A brake magnet needs its coil wound outside and dropped in as one piece.
- It goes into a ring-shaped groove in steel, 46 mm inside diameter, 62 mm outside and 15 mm deep, and is potted there in epoxy.
- It carries 800 turns of 0.25 mm enamelled wire, 0.28 mm over the enamel. The finished winding must stay under 61 mm across.
- Both wire ends leave toward one slot, 6 mm wide, in the groove's outer wall. The inner end starts at the bottom of the winding and must get out without crossing the turns.
- The coil gives off 12 W.
- Once potted it carries no load; before that, only the pull of winding.
- 200 a year, with no money for a mould.

With no mould to pay for, the spool is printed in PA12 powder, which also insulates the wire from the steel. Every wall is 1 mm, since the walls only have to survive winding; after that the resin holds everything.

The bore is 46.4 mm and the flanges 61.6 mm, 0.2 mm clear of the groove on each side. At 14 mm long it leaves 1 mm of depth for resin.

Between core and flange edge there is 6.6 × 12 = 79 mm² for wire. Packed square, 800 turns take 800 × 0.28² = 63 mm², so the coil stays below the rims.

One flange has a notch 3 mm wide, open outward, which starts 1 mm outside the core. The lowest four layers stop one wire short of that flange, so the inner end reaches the notch and runs behind the other turns to the slot. The spool's temperature at 12 W is to be tested.

CAD program (FreeCAD, mm):

```python
"""Bobbin."""

import FreeCAD as App
import Part
from FreeCAD import Vector

COIL_IN_D = 46
COIL_OUT_D = 62
BOBBIN_WALL, BOBBIN_PLAY, BOBBIN_L, BOBBIN_NOTCH_W = 1, 0.2, 14, 3


def half_section(*contours):
    """The sketch to revolve about z, from contours that follow each other round it."""
    points = [Vector(d / 2, 0, z) for part in contours for d, z in part]
    return Part.Face(Part.makePolygon(points + points[:1]))


BOBBIN_BORE, BOBBIN_D = COIL_IN_D + 2 * BOBBIN_PLAY, COIL_OUT_D - 2 * BOBBIN_PLAY
BOBBIN_CORE = BOBBIN_BORE + 2 * BOBBIN_WALL

bobbin = half_section([(BOBBIN_BORE, 0), (BOBBIN_D, 0), (BOBBIN_D, BOBBIN_WALL), (BOBBIN_CORE, BOBBIN_WALL), (BOBBIN_CORE, BOBBIN_L - BOBBIN_WALL),
                       (BOBBIN_D, BOBBIN_L - BOBBIN_WALL), (BOBBIN_D, BOBBIN_L), (BOBBIN_BORE, BOBBIN_L)]).revolve(Vector(0, 0, 0), Vector(0, 0, 1), 360)
# way for the inner end of the wire
notch = Part.makeBox(BOBBIN_D, BOBBIN_NOTCH_W, BOBBIN_WALL, Vector(BOBBIN_CORE / 2 + BOBBIN_WALL, -BOBBIN_NOTCH_W / 2, 0))
bobbin = bobbin.cut(notch).removeSplitter()

result = bobbin
Part.show(result)
```
